Two of these idler gears sit in each clockwork toy, between the main gear and an axle, which makes 120,000 a year.

Measure z from the frame's middle plane toward the wall that carries the idler.

- Stud: brass, 3.4 mm in diameter, between a head face at z 3.1 and the wall at z 6.8. The idler turns on it without end.
- Main gear: nylon, 45 teeth, module 0.5, profile shift +0.25 module, 23.6 mm over the tips, z 3.2 to 5.7, at 16.0 mm from the stud.
- Axle pinion: nylon, 9 teeth, profile shift +0.25 module, 5.75 mm over the tips, covering z 2.6 to 6.6, at 7.0 mm.
- At assembly the idler comes down with its wall, head end first, and its teeth must find both gears.
- Tooth force up to 4.8 N in each mesh, when one axle is jammed.
- About 90 rpm in mid-run; a drop of silicone oil.

The centre distances fix 19 teeth at module 0.5. Acetal runs on a brass stud with little friction and pairs well with the nylon gears, so the idler is moulded in it.

The teeth run from z 3.3 to 6.2 and cover 2.4 mm of the main gear. With 4.8 N at the tip of one tooth the root stress is about 29 MPa, less than half of what acetal bears. Both meshes load the stud the same way, so it carries up to 9.6 N; over 3.4 × 3.3 mm that is under 1 MPa.

The ends of the teeth that go in first are bevelled 0.4 mm at the tips, so they slide into mesh when the wall comes down. On the other side a 5.6 mm boss runs on to z 6.6 and keeps the teeth off the wall. The bore is 3.5 mm with a lead-in at each mouth. Between head and wall the idler has 0.4 mm of end float.

CAD program (build123d, mm):

```python
"""Idler."""

from math import acos, cos, degrees, pi, radians, sin, tan
from typing import NamedTuple
from build123d import *

def polar(radius, angle, about=(0, 0)):
    return (about[0] + radius * cos(radians(angle)), about[1] + radius * sin(radians(angle)))


class Gear(NamedTuple):
    """Involute teeth at 20 degrees; shift and addendum in modules."""
    module: float
    teeth: int
    shift: float = 0.0
    addendum: float = 1.0

    @property
    def pitch_r(self):
        return self.module * self.teeth / 2

    @property
    def tip_r(self):
        return self.pitch_r + self.module * (self.shift + self.addendum)

    @property
    def root_r(self):
        return self.pitch_r + self.module * (self.shift - DEDENDUM)


PRESSURE_ANGLE = 20
TOOTH_THINNING = 0.1  # in modules, off every tooth
DEDENDUM = 1.4  # in modules: the tips stay off the roots through the whole play of the bearings
TOOTH_LEAD = 0.4  # bevel on the ends of teeth that slide into mesh
IDLER = Gear(0.5, 19, -0.25)
SHEET = 0.5
WALL_OUT = 7.3
WALL_IN = WALL_OUT - SHEET
HOLE_PLAY = 0.1  # idler and axle pinion part by this much at most, and still mesh with a contact ratio of 1.2
END_PLAY = 0.2
INSIDE = WALL_IN - END_PLAY  # where sleeves and shoulders end
DRAFT = 0.6
LEAD_IN = 0.2
ROOT_R = 0.3  # at the foot of a moulded sleeve
IDLER_Z, IDLER_BOSS_D = (3.3, 6.2), 5.6
RIVET_SHOULDER_D = 3.4
ACROSS = (0, 0, 1)


def toothed(gear, z):
    """The outline of a spur gear at height z, with one tooth on +x and rounded roots."""
    alpha = radians(PRESSURE_ANGLE)
    base_r = gear.pitch_r * cos(alpha)
    thickness = gear.module * (pi / 2 + 2 * gear.shift * tan(alpha) - TOOTH_THINNING)

    def half_angle(radius):
        roll = acos(min(base_r / radius, 1))
        return degrees(thickness / (2 * gear.pitch_r) + tan(alpha) - alpha - tan(roll) + roll)

    working_r = gear.root_r + gear.module / 4
    foot_r = max(base_r, working_r)
    flank = [(r, half_angle(r)) for r in (foot_r, (foot_r + gear.tip_r) / 2, gear.tip_r)]
    pitch, foot, edges = 360 / gear.teeth, half_angle(foot_r), []
    for k in range(gear.teeth):
        rising = [polar(r, k * pitch - a) for r, a in flank]
        falling = [polar(r, k * pitch + a) for r, a in reversed(flank)]
        root = [polar(working_r, k * pitch + foot), polar(gear.root_r, (k + 0.5) * pitch), polar(working_r, (k + 1) * pitch - foot)]
        edges += [Edge.make_three_point_arc(*points) for points in (rising, falling, root)]
        edges.append(Edge.make_line(rising[-1], falling[0]))
        if foot_r > working_r:
            edges += [Edge.make_line(falling[-1], root[0]), Edge.make_line(root[-1], polar(foot_r, (k + 1) * pitch - foot))]
    return Pos(0, 0, z) * Face(Wire(edges))


def half_section(outline, centre=(0, 0)):
    """A sketch of (radius, height) corners, to be revolved about a shaft."""
    return Face(Wire.make_polygon([(centre[0] + r, centre[1], z) for r, z in outline]))


def sleeve(diameter, root, end, draft=DRAFT, blend=0.0, lead_in=0.0, centre=(0, 0)):
    """The half section of a round sleeve that tapers from its root, with a blend at its foot or a lead-in at its end."""
    r, side = diameter / 2, 1 if end > root else -1
    tip_r = r - abs(end - root) * tan(radians(draft))
    foot = [(r + blend, root), (r + 0.3 * blend, root + side * 0.3 * blend), (r, root + side * blend)] if blend else [(r, root)]
    tip = [(tip_r, end - side * lead_in), (tip_r - lead_in / 2, end)] if lead_in else [(tip_r, end)]
    return half_section([(0, root), *foot, *tip, (0, end)], centre)


def round_bore(diameter, start, end):
    """The half section of a through bore with a lead-in at each mouth."""
    r = diameter / 2
    return half_section([(0, start), (r + LEAD_IN, start), (r, start + LEAD_IN), (r, end - LEAD_IN), (r + LEAD_IN, end), (0, end)])


def tooth_lead(gear, z, side):
    """The half section that bevels the tooth ends at height z, which face toward side."""
    outer = gear.tip_r + TOOTH_LEAD
    return half_section([(gear.tip_r - TOOTH_LEAD, z), (outer, z), (outer, z - side * 2 * TOOTH_LEAD)])


with BuildPart() as gear:
    extrude(toothed(IDLER, IDLER_Z[0]), amount=IDLER_Z[1] - IDLER_Z[0], dir=ACROSS)
    revolve(tooth_lead(IDLER, IDLER_Z[0], -1), Axis.Z, mode=Mode.SUBTRACT)
    revolve(sleeve(IDLER_BOSS_D, IDLER_Z[1], INSIDE, blend=ROOT_R), Axis.Z)
    revolve(round_bore(RIVET_SHOULDER_D + HOLE_PLAY, IDLER_Z[0], INSIDE), Axis.Z, mode=Mode.SUBTRACT)

result = gear.part
```
